- Two per robot, ten a year: lengthwise beams between a sheet-metal tunnel and the sensor and tank frame above it.
- Datum: y rearward from the tunnel's front edge. The tunnel is 885 long.
- Below: the tunnel's top has 9 mm holes for M8 screws at y 70, 320, 570 and 820, put in from inside.
- Above: the frame's underside lies 40 over the tunnel. Its cross members, 40 wide, rest at y −90, 695 and 1000, each held by one M8 screw from above.
- The frame's holes may be a few millimetres out along y.
- Load: the full tank with its fittings, a casualty of 1,200 N on the rack over it, and the frame's front press up to 1.6 kN on the front seat, twice that over bumps.
- Outdoors, hosed down, and near other aluminium.

The beam fills a height of 40 and is screwed from both sides at places that don't line up exactly. Slotted 40 × 40 profile does this as it comes: slot nuts slide to wherever the holes are, so the piece needs no hole at all. A plain tube would need seven threaded inserts in the right places.

The length is 1135, from y −115 to 1020. That supports the front and rear cross members over their full width.

The worst bending is at the front, where the seat hangs 90 beyond the tunnel. At 2 g: 3,200 × 90 = 288,000 Nmm. With a section modulus of about 6,100 mm³ that is 47 MPa, well inside 6063-T6.

It is sawn to length and its ends are deburred. Anodised bar needs no further finish and sits well against the aluminium round it.

The part in build123d (millimetres):

```python
"""Long bearer.

The bar runs along z, which points rearward; z = 0 is its middle, 452.5 behind the tunnel's front edge.
rear_rail_y and long_bearer_front count from a point 220 behind that edge.
"""

from functools import cache
from math import acos, sin, tan
from build123d import *

clear = {3: 3.4, 4: 4.5, 5: 5.5, 6: 6.6, 8: 9, 10: 11, 12: 13}
profile, slot_w, slot_lip, slot_room, slot_depth, slot_floor, core_d = 40, 8.2, 4.3, 20, 11, 14, 6.8
head_hole_d = 13.5
core_thread = 22
rear_rail_y = 780
long_bearer_front = -335
BASE = (Align.CENTER, Align.CENTER, Align.MIN)
CUT = Mode.SUBTRACT


def facing(point, way):
    """A place whose z points along way."""
    return Plane(origin=point, z_dir=way).location


def corner_points(points, k, reach):
    before, here, after = (Vector(*points[i % len(points)]) for i in (k - 1, k, k + 1))
    return here + (before - here).normalized() * reach, here + (after - here).normalized() * reach


def rounded_corner(points, k, r):
    """Start, middle and end of the arc of radius r in corner k."""
    here = Vector(*points[k])
    a, b = (p - here for p in corner_points(points, k, 1))
    half = acos(a.dot(b)) / 2
    return here + a * (r / tan(half)), here + (a + b).normalized() * (r / sin(half) - r), here + b * (r / tan(half))


def outline(plane, *corners):
    """A closed sketch through corners (x, y), or (x, y, radius) where they are round."""
    points = [c[:2] for c in corners]
    arcs = [rounded_corner(points, k, c[2]) if len(c) > 2 else (Vector(*c),) for k, c in enumerate(corners)]
    with BuildSketch(plane) as sketch:
        with BuildLine():
            for arc, following in zip(arcs, arcs[1:] + arcs[:1]):
                if len(arc) > 1:
                    ThreePointArc(*arc)
                if (arc[-1] - following[0]).length > 1e-6:
                    Line(arc[-1], following[0])
        make_face()
    return sketch.sketch


def boss(d, points, way, length, mode=Mode.ADD):
    with Locations(*[facing(p, way) for p in points]):
        Cylinder(d / 2, length, align=BASE, mode=mode)


def drill(d, points, way, depth):
    boss(d, points, way, depth, CUT)


half_profile = profile / 2
slot_corners = [(half_profile - depth, k * w / 2) for k, run in ((-1, 1), (1, -1))
                for depth, w in [(0, slot_w), (slot_lip, slot_w), (slot_lip, slot_room), (slot_depth - 3, slot_room), (slot_depth, slot_floor)][::run]]
corner_void_d, corner_void_at = 5, 15


@cache
def profile_section():
    with BuildSketch() as section:
        RectangleRounded(profile, profile, 3)
        with PolarLocations(0, 4):
            add(outline(Plane.XY, *slot_corners), mode=CUT)
        with GridLocations(2 * corner_void_at, 2 * corner_void_at, 2, 2):
            Circle(corner_void_d / 2, mode=CUT)
        Circle(core_d / 2, mode=CUT)
    return section.sketch


def profile_bar(length, tapped=(), screws=(), bolts=()):
    """tapped: the ends (-1, 1) whose core takes an M8 screw. screws: (z, way) of M8 screws whose head sinks into a slot. bolts: z of M10 bolts along x."""
    with BuildPart() as bar:
        extrude(profile_section(), length / 2, both=True)
        for end in tapped:
            drill(8, [(0, 0, end * length / 2)], (0, 0, -end), core_thread)
        for z, way in screws:
            entry = Vector(0, 0, z) - Vector(way) * half_profile
            drill(clear[8], [entry], way, profile)
            drill(head_hole_d, [entry], way, slot_lip + 1)
        for z in bolts:
            drill(clear[10], [(-half_profile, 0, z)], (1, 0, 0), profile)
    return bar.part


long_bearer_l = rear_rail_y + half_profile - long_bearer_front


@cache
def make_long_bearer():
    return profile_bar(long_bearer_l)


result = make_long_bearer()
```
